Coolant at 80 bar has to pass from a fixed cap into a spindle turning at up to 6,000 rpm, and this piece holds the standing one of two lapped rings (6 mm bore, 9 mm outside, 2 mm thick) against the turning one and follows it as both wear. From the plane where the rings touch, the cap's front lies 0.75 mm back and has a slot 11.2 mm wide down to 3.45 mm, from which an 8 mm bore runs on to a floor at 9.3 mm; a wave spring, 5.5 x 7.6 mm and giving 10 N when 2.8 mm long, stands on that floor, and coolant comes in there. A round space of 15 mm is free in front of the cap, and 300 holders are built a year.

The pressure must close the rings, but not so hard that they burn. With the stem sealed in the 8 mm bore, the balance is (8² - 6²) / (9² - 6²) = 62%. At 80 bar that leaves about 35 N net, plus 10 N of spring.

The ring beds 1.7 mm deep in a 9.1 mm recess and stands 0.3 mm proud. The 13 mm head has two flats 11 mm apart, which slide in the slot and stop the piston from turning with the other ring. Behind the head 0.65 mm is free, so it can give way.

The stem is 7.96 mm, with a 6.4 mm groove for an O-ring of 1 mm cord, squeezed by a fifth. Overall length is 6.2 mm, which leaves the spring its 2.8 mm. A 4 mm bore passes the coolant.

It is turned from stainless 303 bar, which resists emulsion and cuts cleanly, and the flats are milled.

CAD program (build123d, mm):

```python
"""Seal piston. Its flats slide in the cap's slot, which keeps it from turning.
z counts from the head's front, 0.3 behind the plane where the rings touch, toward the spring."""

from build123d import *

GAP = 0.1
SEAL_RING = (6, 9, 2)
SPINDLE_BORE = 4
RING_SUNK, STEM_D, STEM_PLAY, STEM_GROOVE = 1.7, 8, 0.04, (6.4, 1.5)
PISTON_D, PISTON_FLATS, PISTON_HEAD, PISTON_L, PISTON_GROOVE_AT = 13, 11, 2.5, 6.2, 3.9


def spun(*points, mode=Mode.ADD, on=Plane.XY):
    """Revolves an outline of (diameter, z) about the normal of a plane."""
    with BuildSketch(on.location * Plane.XZ.location) as outline:
        Polygon(*[(d / 2, z) for d, z in points], align=None)
    revolve(outline.sketch, Axis(on.origin, on.z_dir), mode=mode)


def groove(d, width, z, depth=1):
    spun((d, z), (d + 2 * depth, z), (d + 2 * depth, z + width), (d, z + width), mode=Mode.SUBTRACT)


stem, recess = STEM_D - STEM_PLAY, SEAL_RING[1] + GAP
with BuildPart() as piston:
    spun((recess, 0), (PISTON_D, 0), (PISTON_D, PISTON_HEAD), (stem, PISTON_HEAD), (stem, PISTON_L), (SPINDLE_BORE, PISTON_L),
         (SPINDLE_BORE, RING_SUNK), (recess, RING_SUNK))
    groove(*STEM_GROOVE, PISTON_GROOVE_AT)
    Box(PISTON_FLATS, 2 * PISTON_D, 2 * PISTON_L, mode=Mode.INTERSECT)

result = piston.part
```
